Stock tube lies on six supports while a chuck turns it at up to 120 rpm and a gripper pulls it lengthwise. Design the piece that it rests on. It must hold round tube from 12 to 85 mm with its middle on the chuck's axis, without marking it, and be reset by hand when the diameter changes.

Datum is the chuck's axis, seen along the tube. The guide lies flat against an 8 mm steel plate with a 90 mm wide notch, centred on the axis and open at the top; the notch's floor is 50 mm below the axis. Two M8 bolts stand out of the plate 145 mm to the rear, one 70 mm below the axis and one 25 mm above. A post begins 260 mm to the rear. A tube weighs up to 40 kg over 6 m, which puts up to 90 N on one support. Expect dust, rust and oil. 720 a year.

Steel tube turns and slides on this piece, so it should be softer than the tube and slippery when dry: acetal, routed from 12 mm sheet.

The seat is a V with flanks at 30 degrees, which centres every diameter sideways. Only the height changes. The tube's middle lies r / cos 30 above the point of the V: 6.9 mm for 12 mm tube and 49.1 mm for 85 mm. The point is drawn 12 mm below the axis, so the guide must move 5 mm up and 37 mm down. Two upright slots, 9 mm wide with ends 46 mm apart, allow 7 up and 39 down. Two bolts keep the V from tilting.

The V is 90 mm wide, like the notch. An arm joins it to a riser 44 mm wide, which holds the slots. Beside the riser the arm is 109 mm deep, so 90 N at 123 mm stresses it by only 0.5 MPa. Corners have a 4 mm radius.

The model, in build123d:

```python
"""Tube guide. A V that the stock turns and slides in; its slots set the height for each diameter."""

import math
from build123d import *

AXIS_Z = 1100
NOTCH_W = 90
HOOK_BOLT_Z = (1030, 1125)
GUIDE_T, GUIDE_V, GUIDE_ANGLE, GUIDE_LOW, GUIDE_RISER, GUIDE_TOP, GUIDE_Y = 12, 1088, 30, 1005, 44, 1182, 145
GUIDE_RANGE = (-39, 7)  # 85 mm tube wants 37 down, 12 mm tube 5 up
THREAD = {3: (0.5, 3.4, 6.5, 5.5, 2.5), 4: (0.7, 4.5, 8, 7, 3), 5: (0.8, 5.5, 9.5, 8.5, 4), 6: (1, 6.6, 11, 10, 5), 8: (1.25, 9, 14, 13, 6), 12: (1.75, 13.5, 20, 18, 10), 20: (2.5, 22, 32, 30, 17)}
CUT = Mode.SUBTRACT


def moved(points, by):
    return [tuple(a + b for a, b in zip(p, by)) for p in points]


def outline(points):
    """A polygon, whichever way round it is given."""
    area = sum(a[0] * b[1] - a[1] * b[0] for a, b in zip(points, points[1:] + points[:1]))
    Polygon(*(points if area > 0 else points[::-1]), align=None)


rim = GUIDE_V + NOTCH_W / 2 * math.tan(math.radians(GUIDE_ANGLE))
near, far = GUIDE_Y - GUIDE_RISER / 2, GUIDE_Y + GUIDE_RISER / 2
shape = [(-NOTCH_W / 2 - 10, rim), (-NOTCH_W / 2, rim), (0, GUIDE_V), (NOTCH_W / 2, rim), (near, rim), (near, GUIDE_TOP), (far, GUIDE_TOP), (far, GUIDE_LOW), (-NOTCH_W / 2 - 10, GUIDE_LOW)]
with BuildPart() as guide:
    with BuildSketch() as view:
        outline(moved(shape, (0, -AXIS_Z)))
        fillet(view.vertices(), 4)
        with Locations(*[(GUIDE_Y, z - AXIS_Z - sum(GUIDE_RANGE) / 2) for z in HOOK_BOLT_Z]):
            SlotCenterToCenter(GUIDE_RANGE[1] - GUIDE_RANGE[0], THREAD[8][1], rotation=90, mode=CUT)
    extrude(amount=GUIDE_T)

result = guide.part
```
